On a small driverless carrier, each drive wheel hangs on a beam that rocks about a steel pin. A frame rib holds the pin's inner end. This part holds its outer end.

Datum: the pin's axis, at this part's inner face.
- The pin is 20 mm in diameter and runs across the vehicle. The rib's near face is 38 mm inboard.
- The two seats must line up after the frame is finished.
- The frame's base plate, 5 mm steel, has its top 45 mm below the axis. Nothing may stand out below its underside.
- The pin's flat head lies on the outer face and is held by two M5 screws, 16 mm ahead of and behind the axis.
- Load: about 1 kN upward from the pin, and 100 N across the vehicle.
- Dry, dusty halls.
- 400 a year.

The pin needs a stiff seat 45 mm above the base, in line with one in another piece. I cut the part from 6 mm S235 by laser and weld it to the base.

- **Tab:** a tab 30 mm wide drops 4 mm into a slot in the base. It places the part for welding and stays 1 mm short of the underside.
- **Seat:** 1 kN on 20 × 6 mm is 8 MPa. Welding pulls the plate, so the hole is reamed afterwards, in one pass with the rib's. Cut at its finished 20 mm, the hole would leave the reamer nothing to cut, so the laser cuts it at 18 mm, and I ask the rib's designer for the same. After welding, both are bored in line to 19.8 mm and then reamed to 20 mm. The boring is centred on this part's hole, so that the pin's screws still meet their threads; the rib's hole may lie up to 0.9 mm off that line and still clean up.
- **Foot:** it is 70 mm long, and the top narrows to 52 mm with rounded corners. 100 N across at 45 mm is 4.5 Nm; on a foot 70 × 6 mm that is 11 MPa.
- **Threads:** two M5 holes are tapped through the plate at 16 mm from the axis, so the pin's screws need no nuts behind.

The model, in FreeCAD:

```python
"""Cheek. The outer seat of a rocker's pin, which is its origin. Drawn lying flat: y points up on the vehicle, z outward from the inner face."""

import FreeCAD as App
import Part
from FreeCAD import Vector

SIDES = (-1, 1)  # left, right


def level(points, z):
    """Places on a face that looks up."""
    return [Vector(x, y, z) for x, y in points]


CLEARANCE = 25  # floor to base plate
BASE_T = 5
FLOOR = CLEARANCE + BASE_T
RIB_T = 6
TAB_L = 30
WHEEL_D = 150
AXLE_Z = WHEEL_D / 2
PIN_D = 20
PIN_STOCK = 2  # left in the hole's diameter, which is bored and reamed in line with the rib's after welding
CHEEK_W = 70
CHEEK_R = 26
PIN_SCREWS = [(s * 16, 0) for s in SIDES]


def holes(shape, places, diameter, depth):
    """Holes that go depth into the face at each place."""
    return shape.cut([Part.makeCylinder(diameter / 2, depth, p - Vector(0, 0, depth)) for p in places])


def tabs(centres, z):
    """The points that the cheek's lower edge gains from its locating tabs, which end just short of the base's underside."""
    return [point for c in centres for point in ((c - TAB_L / 2, z), (c - TAB_L / 2, z - BASE_T + 1), (c + TAB_L / 2, z - BASE_T + 1), (c + TAB_L / 2, z))]


foot = FLOOR - AXLE_Z
points = level([(-CHEEK_W / 2, foot), *tabs([0], foot), (CHEEK_W / 2, foot), (CHEEK_R, CHEEK_R), (-CHEEK_R, CHEEK_R)], 0)
cheek = Part.Face(Part.makePolygon(points + points[:1])).extrude(Vector(0, 0, RIB_T))

# the two upright edges at the top corners
corners = [e for e in cheek.Edges if abs(e.CenterOfMass.y - CHEEK_R) < 1e-4 and abs(e.CenterOfMass.z - RIB_T / 2) < 1e-4]
cheek = cheek.makeFillet(20, corners)

cheek = holes(cheek, level([(0, 0)], RIB_T), PIN_D - PIN_STOCK, RIB_T)
cheek = holes(cheek, level(PIN_SCREWS, RIB_T), 5, RIB_T)

result = cheek
Part.show(result)
```
